We need the floor of a small rover's welded, watertight body, 40 a year. With x to the rear and y across from a datum on the centreline, it meets side plates with inner faces at y ±115, a front wall at x −78 to −76, and a rear wall landing at x 187. A battery module of 137.4 x 179.4 mm, centred at x 84, rises through it on a gasketed hatch. Ten M4 screws hold the hatch: x 8 and 160 at y ±32.3 and ±97, x 84 at y ±97. Covers take M4 screws from below at x −50 and 105, y ±109. M4 screws from below also hold posts (x −52, y ±58; x 173, y ±80), a contactor (x −39 and −9, y −45) and a brake resistor (same x, y 45) that sheds 200 W downhill. A thermal cut-out of 20 x 8 mm, bonded to the floor beside the resistor at x −24, y 63, stops the rover at 70 °C until it has cooled. The hatch weighs 2.5 kg loaded and sees 4.5 g.

The floor has to weld to its neighbours, stay watertight and soak up heat, so I choose 5052 sheet, 2.5 mm thick, laser-cut flat. The blank is 278 x 230 mm. It runs 6 mm past the front wall and 7 mm past the rear one, which gives the welds a ledge.

The opening is 138 x 180 mm with 6 mm corners, so the battery module has 0.3 mm all round and is centred by the edge. A rim of 25 mm is left beside it for gasket and screws. The hatch pulls with 2.5 x 44 = 110 N, only 11 N a screw.

Hatch and cover screws go into closed clinch nuts, in fourteen 6.35 mm holes, so no thread opens into the body. The other eight holes are plain, 4.5 mm, and get seals under the screw heads. The plate weighs about 260 g and stores some 235 J/K: ten seconds at 200 W warm it by 9 K on average, more beside the resistor. A full minute would bring up to 51 K on average, and again more beside the resistor, so the floor takes the heat of a short descent only. On a long one it relies on the cut-out, whose place I keep free of holes.

CAD program (build123d, mm):

```python
"""Tub floor."""

from build123d import *

CLEAR = {3: 3.4, 4: 4.5, 5: 5.5, 6: 6.6}
DECK_T = 2.5
DECK_REAR = 208
GASKET_T = 2
FRAME_T = 4
FRAME_FRONT = -86
TUB_Y = 119
SIDE_T = 4
FLOOR_T = 2.5
TUB_FLOOR = -165
REAR_WALL = 236
REAR_SHOULDER = -44
BELLY_X, BELLY_OPENING, BELLY_LAP = 84, (138, 180), 14  # the battery's hatch
PANEL_FOOT_SCREWS = ((-50, 109), (105, 109))
POSTS = [(x, s * y) for x, y in ((-52, 58), (173, 80)) for s in (-1, 1)]
CONTACTOR_AT = (-24, -45)
RESISTOR_AT = (-24, 45)
FOOT_SPAN = 30
FLAT = (Align.CENTER, Align.CENTER, Align.MIN)
TUB_TOP = -DECK_T - GASKET_T - FRAME_T
TUB_IN = TUB_Y - SIDE_T


def grid_of(size, centre=(0, 0), inset=0):
    return [(centre[0] + i * (size[0] / 2 - inset), centre[1] + j * (size[1] / 2 - inset)) for i in (-1, 1) for j in (-1, 1)]


def both_flanks(half):
    """An outline from the corners of its half at +y."""
    return [*half, *[(p[0], -p[1], *p[2:]) for p in half[::-1]]]


def outline(corners):
    """A sketch from corners (x, y) or (x, y, radius)."""
    with BuildSketch() as sketch:
        Polygon(*[p[:2] for p in corners], align=None)
        for x, y, radius in (p for p in corners if len(p) > 2 and p[2]):
            fillet(sketch.vertices().sort_by_distance((x, y, 0))[0], radius)
    return sketch.sketch


def rods(places, diameter, z0, z1, plane=Plane.XY, mode=Mode.ADD):
    with Locations(*[plane.location * Pos(x, y, min(z0, z1)) for x, y in places]):
        Cylinder(diameter / 2, abs(z1 - z0), align=FLAT, mode=mode)


def holes(places, diameter, z0, z1, plane=Plane.XY):
    rods(places, diameter, z0, z1, plane, Mode.SUBTRACT)


def plate(corners, thickness, *drilled):
    """A flat piece; drilled: places and their diameter."""
    with BuildPart() as part:
        extrude(outline(corners), thickness, dir=(0, 0, 1))
        for places, diameter in drilled:
            holes(places, diameter, 0, thickness)
    return part.part


def rounded_box(size, radius, centre=(0, 0)):
    a, b, c, d = grid_of(size, centre)
    return [(*p, radius) for p in (a, c, d, b)]


CLINCH_HOLE = 6.35
TUB_SIDE = [(FRAME_FRONT + 2, TUB_FLOOR), (FRAME_FRONT + 2, -132), (-96.5, -112, 8), (-96.5, -98, 8), (FRAME_FRONT + 2, -84), (FRAME_FRONT + 2, TUB_TOP), (DECK_REAR, TUB_TOP), (REAR_WALL + 3, REAR_SHOULDER, 10), (REAR_WALL + 3, -122),
            (247, -136, 8), (238, -152, 8), (202, -152, 4), (194, -157), (194, TUB_FLOOR)]
FLOOR_SCREWS = [*POSTS, *[(x + s * FOOT_SPAN / 2, y) for x, y in (CONTACTOR_AT, RESISTOR_AT) for s in (-1, 1)]]
FOOT_NUTS = [(x, s * y) for x, y in PANEL_FOOT_SCREWS for s in (-1, 1)]
BELLY_SCREWS = [(BELLY_X + i * (BELLY_OPENING[0] + BELLY_LAP) / 2, s * j * (BELLY_OPENING[1] + BELLY_LAP) / 2) for i, j in ((-1, 1 / 3), (-1, 1), (0, 1), (1, 1), (1, 1 / 3)) for s in (-1, 1)]
FLOOR_NUTS = [*FOOT_NUTS, *BELLY_SCREWS]


def belly_outline(grow):
    return rounded_box([v + 2 * grow for v in BELLY_OPENING], 6 + grow / 7, (BELLY_X, 0))


with BuildPart() as floor:
    add(plate(both_flanks([(TUB_SIDE[0][0], TUB_IN), (TUB_SIDE[-1][0], TUB_IN)]), FLOOR_T, (FLOOR_SCREWS, CLEAR[4]), (FLOOR_NUTS, CLINCH_HOLE)))
    extrude(outline(belly_outline(0)), FLOOR_T, dir=(0, 0, 1), mode=Mode.SUBTRACT)

result = floor.part
```
